One of two upright side walls of a thermal camera module under a drone. The 905 g aircraft lands on them. Coordinates: x aft, height from the aircraft's soles.

- Ground: -50.
- Belly: underside 5.5; a groove from x -42.5 to 3, 2.5 mm deep, must locate the wall fore and aft.
- Two 2 mm cross clips enter from above at x -8.3 and 33, down to -2.
- Floor plate: two tabs, 8 x 2 mm, at x -1 and 24, height -41.
- M2 screws: (-37.8, -3) and (-15.5, -3), flush outside; (8.3, -16.5) and (27.5, -16.5).
- Openings: battery snap 25 x 13 at (16.5, -5.3); switch knob 1.5 mm square with 2 mm travel at (-2.2, -13); driver access to a screw at (-23.5, -11).
- Landing: 5 g.
- At most 50,000 a year, probably far fewer; no dedicated mould.

Every interface lies in one plane, so the wall can be a flat plate. Routed from 2 mm phenolic laminate it needs no mould, which suits an uncertain volume.

The plate is 80 mm long and stands from the ground at -50 to just under the belly. Two teeth, 6 mm long, rise to 7.2 into the groove with 0.35 mm of play at each end. Chamfered tips lead them in.

Slots take the clips and tabs with 0.1 mm of play across their thickness. Their inside corners are rounded to 0.8 mm or more, because a round cutter can't leave them square. The two forward screw holes are countersunk.

A large front window gives access to the camera's screw and leaves a leg 5 mm wide. If the whole 5 g landing, 44 N, came on that leg, it would see 4.4 MPa. As a strut about 36 mm long it buckles near 180 N. Sideways landings need a test. A second window, 35 x 14 mm, saves 1.3 g.

The part in build123d (millimetres):

```python
"""Side frame port, lying flat: x runs aft, y is the height from the aircraft's soles, and the outer face is on top."""

import math
from build123d import *

DRAFT = 0.75
LIFT = 50  # soles above the floor: the module hangs below them
BLOCK_X = (3, 38)
OUTER_LANE = (-42.5, BLOCK_X[0], 22.15, 27.35)  # the groove in which the module's side frames are set
LAMINATE = 2
FRAME_X = (-43.5, 36.5)
FRAME_TOP = 5.2
PLATE_FOOT = -42
FRAME_FOOT, FRAME_TOOTH = -LIFT, (6, 2)  # the aircraft stands on the two side frames, whose teeth stand in the belly's grooves
CLIP_X = (-8.3, 33)
CLIP = 2
CLIP_NOTCH = -2
PLATE_TABS, TAB = (-1, 24), 8
CHEEK_POSTS = [(-37.8, -3), (-15.5, -3)]
CROSS_BARS = [(8.3, -16.5), (27.5, -16.5)]
BLOCK_CELL, BLOCK_CELL_X, SNAP = (26.5, 48.5, 17.5), 16.5, (25, 13, 4.5)  # 6LR61 and its snap
SWITCH_AT = (-2.2, -13)
SWITCH_KNOB = 1.5
SWITCH_TRAVEL = 2


def spot(u, v, w, axis):
    return Vector({"z": (u, v, w), "y": (u, w, v), "x": (w, u, v)}[axis])


def outline(points, w=0, axis="z"):
    """A sketch from corners (u, v) or (u, v, radius)."""
    corners = []
    for a, b, c in zip([points[-1], *points], points, [*points[1:], points[0]]):
        p, radius = spot(b[0], b[1], w, axis), b[2] if len(b) > 2 else 0
        back, on = ((spot(q[0], q[1], w, axis) - p).normalized() for q in (a, c))
        half = math.radians(back.get_angle(on)) / 2
        run = radius / math.tan(half)
        corners.append((p + back * run, p + (back + on).normalized() * (radius / math.sin(half) - radius), p + on * run) if radius else (p,))
    edges = []
    for corner, following in zip(corners, [*corners[1:], corners[0]]):
        if len(corner) == 3:
            edges.append(Edge.make_three_point_arc(*corner))
        if (following[0] - corner[-1]).length > 1e-5:
            edges.append(Edge.make_line(corner[-1], following[0]))
    return Face(Wire(edges))


def rect(u0, u1, v0, v1, radius=0):
    return [(u0, v0, radius), (u1, v0, radius), (u1, v1, radius), (u0, v1, radius)]


def about(u, v, length, width, radius=0):
    return rect(u - length / 2, u + length / 2, v - width / 2, v + width / 2, radius)


def prism(points, w0, w1, axis="z", draft=DRAFT):
    """An outline extruded from w0 to w1; it narrows on the way by the draft."""
    way, sketch = spot(0, 0, w1 - w0, axis), outline(points, w0, axis)
    if sketch.normal_at().dot(way) < 0:
        sketch = outline(points[::-1], w0, axis)
    return Solid.extrude_taper(sketch, way, draft) if draft else Solid.extrude(sketch, way)


def boss(points, w0, w1, axis="z", draft=DRAFT, sides=(1,), mode=Mode.ADD):
    """Adds a prism; with sides=(-1, 1), also its mirror image across y = 0."""
    feature = prism(points, w0, w1, axis, draft)
    add([feature if side > 0 else feature.mirror(Plane.XZ) for side in sides], mode=mode)


def pocket(points, w0, w1, axis="z", draft=DRAFT, sides=(1,)):
    boss(points, w0, w1, axis, draft, sides, Mode.SUBTRACT)


def posts(places, d, w0, w1, axis="z", draft=DRAFT, mode=Mode.ADD):
    """Round bosses of diameter d at w0."""
    length, planes = abs(w1 - w0), [Plane(spot(u, v, w0, axis), z_dir=spot(0, 0, w1 - w0, axis)) for u, v in places]
    end = d / 2 - length * math.tan(math.radians(draft))
    add([Solid.make_cone(d / 2, end, length, plane) if draft else Solid.make_cylinder(d / 2, length, plane) for plane in planes], mode=mode)


def bores(places, d, w0, w1, axis="z", draft=0):
    posts(places, d, w0, w1, axis, draft, Mode.SUBTRACT)


M2_CLEAR = 2.2
RELIEF = 0.8  # the router's cutter leaves round corners


def notch(u, width, mouth, root):
    """A notch with a round root, in an edge that runs toward +u."""
    root += math.copysign(RELIEF, root - mouth)
    return [(u - width / 2, mouth), (u - width / 2, root, RELIEF), (u + width / 2, root, RELIEF), (u + width / 2, mouth)]


def frame_tooth(x0, x1):
    """On the frame's top edge, with a lead-in at each end."""
    top = FRAME_TOP + FRAME_TOOTH[1]
    return [(x0, FRAME_TOP, RELIEF), (x0, top - 0.6), (x0 + 0.6, top), (x1 - 0.6, top), (x1, top - 0.6), (x1, FRAME_TOP, RELIEF)]


BLOCK_CELL_Z = CROSS_BARS[0][1] + 2.5
TOOTH_X = (OUTER_LANE[0] + 0.35, OUTER_LANE[1] - 0.35)
FRAME_OUTLINE = [(FRAME_X[0], FRAME_TOP - 0.3), (TOOTH_X[0] - RELIEF, FRAME_TOP - 0.3), (TOOTH_X[0], FRAME_TOP + 0.2), *frame_tooth(TOOTH_X[0], TOOTH_X[0] + FRAME_TOOTH[0])[1:], *notch(CLIP_X[0], CLIP + 0.1, FRAME_TOP, CLIP_NOTCH),
                 *frame_tooth(TOOTH_X[1] - FRAME_TOOTH[0], TOOTH_X[1])[:-1], (TOOTH_X[1], FRAME_TOP + 0.2), (TOOTH_X[1] + RELIEF, FRAME_TOP - 0.3, RELIEF), (TOOTH_X[1] + 3, FRAME_TOP - 0.3, RELIEF), (TOOTH_X[1] + 4, FRAME_TOP),
                 *notch(CLIP_X[1], CLIP + 0.1, FRAME_TOP, CLIP_NOTCH), (FRAME_X[1], FRAME_TOP, 0.8), (FRAME_X[1], FRAME_FOOT, 2), (FRAME_X[0], FRAME_FOOT, 3)]
FRAME_WINDOWS = [*(about(x, PLATE_FOOT + LAMINATE / 2, TAB + 2.2, LAMINATE + 0.1, 1) for x in PLATE_TABS), about(BLOCK_CELL_X, BLOCK_CELL_Z + BLOCK_CELL[2] / 2, SNAP[0] + 1, SNAP[1] + 1, 4),
                 rect(-5, 30, -36, -22, 3), [(-38.5, -7.5, 3), (-18, -7.5, 3), (-12, -14, 3), (-12, -44, 3), (-38.5, -44, 3)]]  # the battery's snap lies in one; the last lets a driver reach the tilt screw


def sunk_holes(side):
    return [*CHEEK_POSTS, *CROSS_BARS] if side > 0 else CHEEK_POSTS


side = -1

with BuildPart() as frame:
    boss(FRAME_OUTLINE, 0, LAMINATE, draft=0)
    for window in FRAME_WINDOWS:
        pocket(window, 0, LAMINATE, draft=0)
    if side < 0:
        pocket(about(*SWITCH_AT, SWITCH_KNOB + SWITCH_TRAVEL + 1.5, SWITCH_KNOB + 0.9, RELIEF), 0, LAMINATE, draft=0)
    bores([*CHEEK_POSTS, *CROSS_BARS], M2_CLEAR, 0, LAMINATE)
    bores(sunk_holes(side), 4.5, *((LAMINATE, LAMINATE - 1.2) if side < 0 else (0, 1.2)), draft=45)

result = frame.part
```
